- Job: carries every other part of a small motorised linear slide and bolts it to the customer's 20-series slotted frame, with M5 hardware at spots chosen on site.
- Datum: far end x = 0, centreline y = 0, flat top face.
- Two guide rails, 15 mm wide, at y = ±40, x = 11 to 301; five M4 screws each, 60 mm apart.
- Two screw supports, each with two M5 screws at y = ±20 (x = 7 and 312.5) and two 4 mm dowels at y = ±10 (x = 7 and 308), standing out 4 mm.
- Motor plate on the end face at x = 370: two shoulder screws at y = ±40, 10 mm below the top. Their 6 mm shoulders enter 6 mm; their M5 threads end 15.5 mm deep.
- Load: 1,690 N along x on either support, 17 mm above the top face at the motor end and 5 mm above it at the far end. Friction holds 800 N of it.
- Whole slide under 5 kg, of which this part may take 1 kg.
- 2,000 a year, used indoors.

Fixings at free positions underneath and rows at y = ±20 and ±40 on top both suit a 20 mm slot pitch. I use 20 x 100 slot profile in 6063-T6, sawn to 370 mm: five slots in each wide face and one in each edge. It weighs about 0.76 kg; a solid bar would be 2.0 kg.

Slots hold but don't locate. The four dowel holes, 4.03 mm, are reamed in one set-up so that the supports line up. They break into the hollows between the slots, so the dowels bear on the 1.8 mm skin, 1.5 mm below the lead-in. The full 1,690 N on two dowels gives 141 MPa there, and friction takes part of it.

The motor end is milled square. The two outer cores of the profile already lie at y = ±40 and mid-height, so they are reamed to 6 mm, 7 deep, and tapped M5 to 17 mm. That leaves 1.2 mm of wall to the slot floors. It is left as plain aluminium.

The part in build123d (millimetres):

```python
"""Base. Built along Z with Y up: Z is x of the brief and X is its y. The origin is at the far end, at mid-height, so the top face is at Y = 10."""

from math import sqrt
from build123d import *

BORE_LEAD = 0.3
BASE_L, BASE_W, BASE_H, BASE_R = 370, 100, 20, 1.5
SLOT_PITCH, SLOT_W, SLOT_LIP = 20, 6.2, 1.8
SLOT_ROOM, SLOT_DEPTH, WEB, DIE_R = 10.8, 5.8, 1.7, 0.4  # inner section
CORE_D, CORE_FIT_DEPTH, CORE_TAP_DEPTH = 4.2, 7, 17
SLOTS = [SLOT_PITCH * i for i in range(-2, 3)]
RAIL_Y = 2 * SLOT_PITCH
SHOULDER_X = 301
DOWEL_OUT = 4
DOWEL_SLIP = 4.03
SUPPORT_DOWEL_Z, SUPPORT_DOWEL_YS = 7, (-SLOT_PITCH / 2, SLOT_PITCH / 2)  # two dowels take each support's thrust into the base
FLOAT_X = 0
PLATE_SCREW_YS = (-RAIL_Y, RAIL_Y)
FIT_D = 6
FIT_THREAD_D = 5


def from_above(height):
    """The plane of a top face of a piece that is built along Z with Y up; its y runs along -Z."""
    return Plane((0, height, 0), x_dir=(1, 0, 0), z_dir=(0, 1, 0))


SUPPORT_DOWELS = [(x + SUPPORT_DOWEL_Z, y) for x in (FLOAT_X, SHOULDER_X) for y in SUPPORT_DOWEL_YS]


def base_section():
    half, mouth, room = BASE_H / 2, SLOT_W / 2, SLOT_ROOM / 2
    floor, lip, web = half - SLOT_DEPTH, half - SLOT_LIP, WEB / sqrt(2)
    slot = [(mouth, half + 1), (mouth, lip), (room, lip), (room, room + web), (floor - web, floor)]
    void = [(half - floor, floor - web), (half - room - WEB, room + WEB - web), (half - room - WEB, lip)]
    slot += [(-x, y) for x, y in reversed(slot)]
    void += [(-x, y) for x, y in reversed(void)]
    void += [(x, -y) for x, y in reversed(void)]
    with BuildSketch() as section:
        RectangleRounded(BASE_W, BASE_H, BASE_R)
        with Locations(*[Location((x, 0), turn) for x in SLOTS for turn in (0, 180)], Location((SLOTS[0], 0), 90), Location((SLOTS[-1], 0), -90)):
            Polygon(*reversed(slot), align=None, mode=Mode.SUBTRACT)
        with GridLocations(SLOT_PITCH, 0, len(SLOTS) - 1, 1):
            Polygon(*void, align=None, mode=Mode.SUBTRACT)
        fillet([v for v in section.vertices() if abs(v.X) < BASE_W / 2 - BASE_R - 0.1 or abs(v.Y) < half - BASE_R - 0.1], DIE_R)
        with GridLocations(SLOT_PITCH, 0, len(SLOTS), 1):
            Circle(CORE_D / 2, mode=Mode.SUBTRACT)
    return section.sketch


with BuildPart() as base:
    extrude(base_section(), BASE_L)
    with Locations(*[(x, 0, BASE_L) for x in PLATE_SCREW_YS]):
        Hole(FIT_THREAD_D / 2, CORE_TAP_DEPTH)  # M5
        CounterSinkHole(FIT_D / 2, FIT_D / 2 + BORE_LEAD, CORE_FIT_DEPTH, 90)  # H7
    with Locations(from_above(BASE_H / 2)):
        with Locations(*[(across, -along) for along, across in SUPPORT_DOWELS]):
            CounterSinkHole(DOWEL_SLIP / 2, DOWEL_SLIP / 2 + BORE_LEAD, DOWEL_OUT, 90)

result = base.part
```
